The big end of a loom's connecting rod is split so that it can go round a one-piece crank. This is the loose half. On the return strokes it alone holds the rod to the pin, with an estimated 5.2 kN, 771 times a minute.

Measured from the crank pin's axis, where the joint lies:
- the rod's half is 43.4 wide and 84 across the joint, with M8 threads 32 to each side of the axis, in mid-width;
- the screws are socket heads M8 x 40, and the threads are 24 deep;
- a half shell, 49 outside and 38 wide, lies in the cap;
- the crank's webs stand 44 apart.

The crank has a throw of 32 and turns in an oil bath filled to 25 below its axis. The shell has to get oil from there. Stay within 55 of the pin's axis to clear the bath's wall. Quantity: 800 a year.

When the rod pulls, the cap bends like a short beam between its two screws. Each screw takes 2.6 kN at 32 from the middle, while the pin's load is spread over 45. The moment is 2,600 x (32 − 11) = 55 N m. Under the bore the cap is about 10 thick and, less the oil hole, 38 wide: 55,000 / (38 x 10² / 6) = 87 MPa. Ductile iron GJS-600 bears that at every turn, and sand casting gives the shape directly.

The joint, side faces and shell seat are machined. At 43.4 wide the cap matches the rod and runs between the webs with 0.3 on each side.

The screw heads sit in spot faces of 15, at 22 from the joint. A screw of 40 therefore reaches 18 into the rod. The holes are 9.

The screws alone don't hold the cap in line with the rod: in these holes it could shift 0.5 any way, and the pin has only 0.06 of play in its shells. The cap therefore has two reamed holes of 5, 9 deep, in the joint for dowel pins 5 x 16. They lie 32 to each side of the axis and both 14 to the same side of mid-width, so that the cap goes on only one way round. The rod's designer is asked for the same two holes in the rod's half. The shell seat is then bored with the halves pinned and screwed together, so cap and rod stay a pair and are marked with the same number.

A hole of 5 runs through the bottom to the shell. The pin itself passes below the oil level at each turn, so the hole dips and feeds the bearing.

The part in build123d (millimetres):

```python
"""Rod cap."""

import math
from build123d import *

SIDES = (-1, 1)
DRAFT, STOCK = 1.5, 3  # degrees on cast walls, and what a casting has to spare on faces that are machined
ROD_HALF = 21.7
ROD_EAR = 22
SHELL_D = 49
ROD_SCREWS = [(0, -32), (0, 32)]
ROD_DOWELS, ROD_DOWEL_D, ROD_DOWEL_DEPTH = [(14, -32), (14, 32)], 5, 9  # both to one side, so that the cap goes on only one way round
CLEAR = {3: 3.2, 4: 4.5, 5: 5.5, 6: 6.6, 8: 9, 10: 11, 12: 13.5, 16: 17.5}
WAYS = {"+x": (1, 0, 0), "-x": (-1, 0, 0), "+y": (0, 1, 0), "-y": (0, -1, 0), "+z": (0, 0, 1), "-z": (0, 0, -1)}


def closed(runs):
    """A face bounded by runs of one point (a corner) or three (an arc), joined by straight lines."""
    edges = []
    for run, following in zip(runs, runs[1:] + runs[:1]):
        if len(run) == 3:
            edges.append(Edge.make_three_point_arc(*run))
        if math.dist(run[-1], following[0]) > 1e-6:
            edges.append(Edge.make_line(run[-1], following[0]))
    return Face(Wire(edges))


def outline(points):
    """A polygon through (u, v) or (u, v, corner radius)."""
    spots, runs = [complex(*p[:2]) for p in points], []
    for k, (point, spot) in enumerate(zip(points, spots)):
        run = [spot]
        if len(point) > 2 and point[2]:
            into = (spot - spots[k - 1]) / abs(spot - spots[k - 1])
            onward = (spots[(k + 1) % len(spots)] - spot) / into
            turn = math.atan2(onward.imag, onward.real)
            start = spot - into * point[2] * abs(math.tan(turn / 2))
            centre = start + into * 1j * math.copysign(point[2], turn)
            run = [centre + (start - centre) * complex(math.cos(turn * part), math.sin(turn * part)) for part in (0, 0.5, 1)]
        runs.append([(p.real, p.imag) for p in run])
    return closed(runs)


def discs(diameter, centres=((0, 0),)):
    return Sketch([Face(Wire.make_circle(diameter / 2, Plane((u, v, 0)))) for u, v in centres])


def plane_at(axis, at):
    return {"x": Plane.YZ.offset(at), "y": Plane.XZ.offset(-at), "z": Plane.XY.offset(at)}[axis]


def pad(axis, sketch, start, end, mode=Mode.ADD):
    extrude(plane_at(axis, min(start, end)) * sketch, amount=abs(end - start), dir=WAYS["+" + axis], mode=mode)


def drafted(axis, sketch, start, end, edge=0, mode=Mode.ADD, angle=DRAFT):
    """A cast pad or pocket: full size at start, narrowing toward end, where its edge is rounded."""
    plane = plane_at(axis, start)
    with BuildPart() as lump:
        with BuildSketch():
            add(sketch)
        extrude(amount=abs(end - start), dir=(0, 0, 1), taper=angle)
        if edge:
            fillet(lump.edges().group_by(Axis.Z)[-1], edge)
        if plane.z_dir.dot(Vector(WAYS["+" + axis])) * (end - start) < 0:
            mirror(about=Plane.XY, mode=Mode.REPLACE)
    add(plane * lump.part, mode=mode)


def parted(sketch, half, edge=0, axis="x"):
    """A cast pad on both sides of a parting through the origin."""
    with BuildPart() as both:
        for s in SIDES:
            drafted(axis, sketch, 0, s * half, edge)
    add(both.part)


def faced(way, at):
    """Machines off all that stands beyond that coordinate."""
    split(bisect_by=Plane(Vector(WAYS["+" + way[1]]) * at, z_dir=WAYS[way]), keep=Keep.BOTTOM)


def pocket(axis, sketch, start, end):
    pad(axis, sketch, start, end, Mode.SUBTRACT)


def bore(axis, diameter, start, end, centres=((0, 0),)):
    pocket(axis, discs(diameter, centres), start, end)


def big_end_casting(way):
    half = [(-STOCK, 42), (ROD_EAR + 2, 42, 4), (ROD_EAR + 2, 25, 6), (35, 13, 14)]
    parted(outline([(way * y, s * z, *radius) for s in SIDES for y, z, *radius in half[::-s]]), ROD_HALF + STOCK)


def big_end(way):
    """Joint, side faces and the seat of the shells."""
    faced("-y" if way > 0 else "+y", 0)
    faced("-x", -ROD_HALF)
    faced("+x", ROD_HALF)
    bore("x", SHELL_D, -ROD_HALF, ROD_HALF)


with BuildPart() as part:
    big_end_casting(-1)
    big_end(-1)  # the shell seat is bored with the cap pinned and screwed to its rod
    bore("y", CLEAR[8], -ROD_EAR, 0, ROD_SCREWS)
    bore("y", 15, -40, -ROD_EAR, ROD_SCREWS)
    bore("y", ROD_DOWEL_D, -ROD_DOWEL_DEPTH, 0, ROD_DOWELS)  # reamed
    bore("y", 5, -40, 0)  # dips into the oil

result = part.part
```
